A wire end ferrule has a soft metal sleeve that is crimped onto stranded wire. This part holds the sleeve and insulates the bare strands behind the crimp.

- Sleeve, measured from its throat: a 2.1 mm tube runs 10.1 mm forwards, and its last 8 mm stay bare. Backwards it flares at 40° from the axis, with a 0.6 mm root radius, to a 3.0 mm rim, cylindrical from 0.54 to 0.72 mm back. The flare's inside face ends at 2.92 mm diameter.
- Cable insulation of 5.5 to 6.5 mm enters from behind and must be covered for at least 4 mm.
- Strands must reach the sleeve without meeting an edge.
- The sleeve must stay put under 5 N forwards and 10 N backwards.
- Room: 9 mm across, 12 mm long.
- −40 to 105 °C; halogen-free; black.
- 5 million a year, at the lowest cost.

The strands need one smooth path, so a 40° funnel narrows to 2.92 mm, exactly where the flare's inside face begins. The 3.0 mm rim sits behind that edge, in a 2.92 mm recess.

A conical seat takes the 5 N. Against the 10 N there is only grip: a 2.02 mm hole on the 2.1 mm tube, straight for 1.83 mm. Creep of the plastic makes this the point to test.

The mouth is 7.0 mm and leads into a pocket of 6.6 to 6.54 mm. The funnel stops a 6.5 mm cable 4.54 mm deep. With a wall of about 0.7 mm the skirt is 8.0 mm across, and the length is 9.5 mm.

Black polypropylene is halogen-free and cheap. It is injection moulded in a straight-pull tool: the bore only narrows from the mouth, so one core pin forms it, and skirt and pocket have 0.5° of draft. The conical nose trims the plastic round the hole. Its cone starts 4.8 mm from the mouth, which leaves about 1.2 mm at most. A cone from 6.8 mm would leave about 2 mm, nearly three times the skirt's wall, which slows each moulding cycle and may sink at the hole that must grip. The slimmer nose squeezes the tube less, so the grip must be tested on this shape.

CAD program (OpenSCAD, mm):

```openscad
// Collar. Insulating skirt, and a nose that grips the sleeve. The origin is in the middle of the mouth.

$fn = 96;
eps = 0.01;

LENGTH = 17.5;
CONTACT = 8;  // bare tube for crimp die and terminal, DIN 46228-4
BORE_D = 1.8;
WALL = 0.15;  // DIN 46228-4
BURIED = 2.1;  // straight tube inside the nose
FLARE_D = 3;
FLARE_ANGLE = 40;  // from the axis, for flare and funnel
FLARE_ROOT = 0.6;  // radius where tube and flare meet
MOUTH_D = 7;
LEAD_IN = 1;  // depth of the mouth's entry cone
POCKET_D = 6.6;  // behind the entry cone
SKIRT_WALL = 0.7;
SKIRT_H = 4.8;  // where the nose's cone starts; further from the mouth, the nose gets thick
DRAFT = 0.5;  // of skirt and pocket
NOSE_D = 2.4;
GRIP = 0.08;  // interference on the tube and on the flare's rim

// The point [r, z] at diameter d on the cone that lies depth inside the flare's outside; z from the throat.
function on_flare(d, depth = 0) =
    [d / 2, (TUBE_D - d) / 2 / tan(FLARE_ANGLE) - depth / sin(FLARE_ANGLE)];

TUBE_D = BORE_D + 2 * WALL;
COLLAR_D = POCKET_D + 2 * SKIRT_WALL;
COLLAR_H = LENGTH - CONTACT;
HOLE_D = TUBE_D - GRIP;
RECESS_D = FLARE_D - GRIP;
THROAT_Z = COLLAR_H - BURIED;  // where the tube's outside meets the flare's
RIM_Z = on_flare(RECESS_D, WALL)[1];  // where the funnel meets the flare's inside, from the throat

apex_z = THROAT_Z + on_flare(0, WALL)[1];
pocket_h = ((apex_z - LEAD_IN) * tan(FLARE_ANGLE) - POCKET_D / 2) / (tan(FLARE_ANGLE) - tan(DRAFT));

// Skirt and conical nose
module body() {
    rotate_extrude()
        polygon([
            [0, 0], [COLLAR_D / 2, 0], [COLLAR_D / 2 - SKIRT_H * tan(DRAFT), SKIRT_H],
            [NOSE_D / 2, COLLAR_H], [0, COLLAR_H]
        ]);
}

module cavity() {
    // Centre of the arc between the flare's seat and the hole
    root = [
        HOLE_D / 2 + FLARE_ROOT,
        THROAT_Z + on_flare(HOLE_D)[1] + FLARE_ROOT * tan(FLARE_ANGLE / 2)
    ];
    steps = 10;

    rotate_extrude()
        polygon(concat(
            // Entry cone, cable pocket, and a funnel that stops the insulation and runs flush into the flare
            [
                [0, -eps], [MOUTH_D / 2, -eps], [MOUTH_D / 2, 0], [POCKET_D / 2, LEAD_IN],
                [POCKET_D / 2 - pocket_h * tan(DRAFT), LEAD_IN + pocket_h]
            ],
            // A recess that hides the flare's rim from the strands, the flare's seat, and the hole that grips
            [
                [RECESS_D / 2, THROAT_Z + RIM_Z],
                [RECESS_D / 2, THROAT_Z + on_flare(RECESS_D)[1]]
            ],
            [
                for (i = [0 : steps])
                    let (a = 180 + FLARE_ANGLE * (1 - i / steps))
                    root + FLARE_ROOT * [cos(a), sin(a)]
            ],
            [[HOLE_D / 2, COLLAR_H + eps], [0, COLLAR_H + eps]]
        ));
}

difference() {
    body();
    cavity();
}
```
